A valve's stem pushes a soft PTFE plug shut with 1,870 N, and we need a piece between them. Take the plug's top as zero: a flat 24 mm across with an M10 stud standing in its middle. The stem's shoulder, flat to 18.8 mm diameter, bears at 8 mm.

From the edge of the plug a thin web, about 0.6 mm, curves up and outwards. Its upper face is an arc of 35 mm radius that crests 6.6 mm up, 32.5 mm from the axis. Liquid at 5.9 bar presses it upwards, and your piece must support its inner part when the valve is shut. It rises 8 mm with the stem into a fixed ring of 47.4 mm bore. This is the dry side, but a leak could bring acid. Volume is 600 a year.

PVDF resists a leak of acid and is much harder than the PTFE it supports. The shape is a plain round, so it is turned from rod.

The outside is 46 mm, which leaves 0.7 mm all round in the fixed ring and backs as much of the web as can pass through it. The underside is hollowed to an arc of 35.1 mm radius about the web's own centre, so it lies 0.1 mm off the web and supports it before it stretches. The outer lower corner is rounded by 1 mm so that it does not cut the web; just inside that radius the disc is still 2.8 mm thick.

In the middle a flat 23.7 mm across rests on the plug. Less the 10.2 mm bore for the stud, that is 358 mm², so the thrust comes to 5.2 MPa on the PTFE. The thickness is the 8 mm between plug and shoulder.

The model, in build123d:

```python
"""Backing disc."""

import math
from build123d import *

SEAT_Z = 69
RIM_Z = 101
EDGE = 0.5
PLUG_NECK = 24
PLUG_H = 26
WEB_T = 0.6
WEB_R = 35
WEB_GAP = 0.1
WEB_RISE = RIM_Z + WEB_T - SEAT_Z - PLUG_H
WEB_CREST = PLUG_NECK / 2 + math.sqrt(WEB_R ** 2 - (WEB_R - WEB_RISE) ** 2)
DISC_D, DISC_T, DISC_BORE = 46, 8, 10.2


def steps(start, *rows):
    """Half the section of a stepped round, from height start up through rows of (diameter, length)."""
    for d, length in rows:
        with Locations((0, start)):
            Rectangle(d / 2, length, align=Align.MIN)
        start += length


def rims(builder, *places):
    """The circular edges at each (diameter, height)."""
    circles = builder.edges().filter_by(GeomType.CIRCLE)
    return [e for e in circles for d, z in places if abs(e.radius - d / 2) + (e.arc_center - Vector(0, 0, z)).length < 1e-3]


with BuildPart() as disc:
    with BuildSketch(Plane.XZ) as section:
        steps(0, (DISC_D, DISC_T))
        with Locations((WEB_CREST, WEB_RISE - WEB_R)):
            Circle(WEB_R + WEB_GAP, mode=Mode.SUBTRACT)
        fillet(section.vertices().group_by(Axis.X)[-1].sort_by(Axis.Y)[0], 1)
    revolve()
    Hole(DISC_BORE / 2)
    chamfer(rims(disc, (DISC_BORE, DISC_T)), EDGE)

result = disc.part
```
